At the front of a conveyor, each side rail ends in an open hollow with a belt-tensioning screw in it. We need a closure that also takes this M6 screw's head, 10.5 mm in diameter, which pulls with 175 N. It must stay put when the rail's cover is removed. Taking the screw's axis as datum, the aluminium side member behind reaches from 14 mm inboard to 6 outboard and 25 mm up and down, and a tote guide of the same width continues to 50 mm above. The member has a 4.2 mm locating hole, 8 deep, 9 mm inboard and 18 up. The cover's inner face is 20 mm outboard, and its lower edge 27 mm down. Totes slide past and lean on the guide's top inner edge, below which their ribs slope inward, 19 mm over 30 mm of height; they must not catch here. Make 400 a year, for left and right.

The screw's head lies wholly over the side member's end, so the plate is only squeezed there and not bent. A 2 mm sheet of DC01 is plenty, laser cut and powder coated.

One screw alone would let the plate swing round. A second hole, 4 mm, therefore takes a pressed-in stud that reaches into the member's locating hole and keeps the plate upright. With the screw and stud holding it, the cover can come off without touching the belt's tension.

The plate is 34 x 77 mm. It ends level with the guide's top and 1 mm short of the cover's inner face, so the cover slides past. Three corners have R2, but the upper inner one has R6, which takes it back behind the guide's edge where the totes lean. Below that corner the plate stands 1 mm inboard of the guide, where the slope of the totes' ribs keeps them clear of it. Being flat, the plate fits the other side when turned over, with its stud pressed in from the other face.

The part in build123d (millimetres):

```python
"""Rail end plate."""

from functools import cache
from build123d import *

CLEAR = {3: 3.4, 4: 4.5, 5: 5.5, 6: 6.6, 8: 9.0}
DRUM_Z = 490
SIDE = (20, 462, 50)
JACK_X = 176
GUIDE_H = 25
GUIDE_Z = DRUM_Z + SIDE[2] / 2 + GUIDE_H
RAIL_T, RAIL_X, RAIL_Z, RAIL_RETURN = 2, 198, (463, 545), 161
RAIL_SCREW_X = 167
RAIL_END_SCREW = 18
RAIL_CORNER = 6  # keeps the plate's upper inner corner behind the guide's edge
RAIL_SEAM = 1
RAIL_PIN = (4, 8)


def holes(places, d):
    """Cuts round holes in the current sketch."""
    with Locations(*places):
        Circle(d / 2, mode=Mode.SUBTRACT)


@cache
def make_rail_end_plate():
    """Closes a rail's front and stays on, under the jack screw's head, when the cover comes off. Turned over it serves on the other side.
    X points outboard and Z up; the screw's axis lies at x = JACK_X, z = DRUM_Z, and the middle of the sheet at y = 0."""
    with BuildPart() as plate:
        with BuildSketch(Plane.XZ) as outline:
            with Locations((RAIL_RETURN, RAIL_Z[0])):
                Rectangle(RAIL_X - RAIL_T - RAIL_SEAM - RAIL_RETURN, GUIDE_Z - RAIL_Z[0], align=Align.MIN)
            inner_top = (RAIL_RETURN, GUIDE_Z)
            fillet(outline.vertices().sort_by_distance(inner_top)[1:], RAIL_T)
            fillet(outline.vertices().sort_by_distance(inner_top)[0], RAIL_CORNER)
            holes([(JACK_X, DRUM_Z)], CLEAR[6])
            holes([(RAIL_SCREW_X, DRUM_Z + RAIL_END_SCREW)], RAIL_PIN[0])
        extrude(amount=RAIL_T / 2, both=True)
    return plate.part


result = make_rail_end_plate()
```
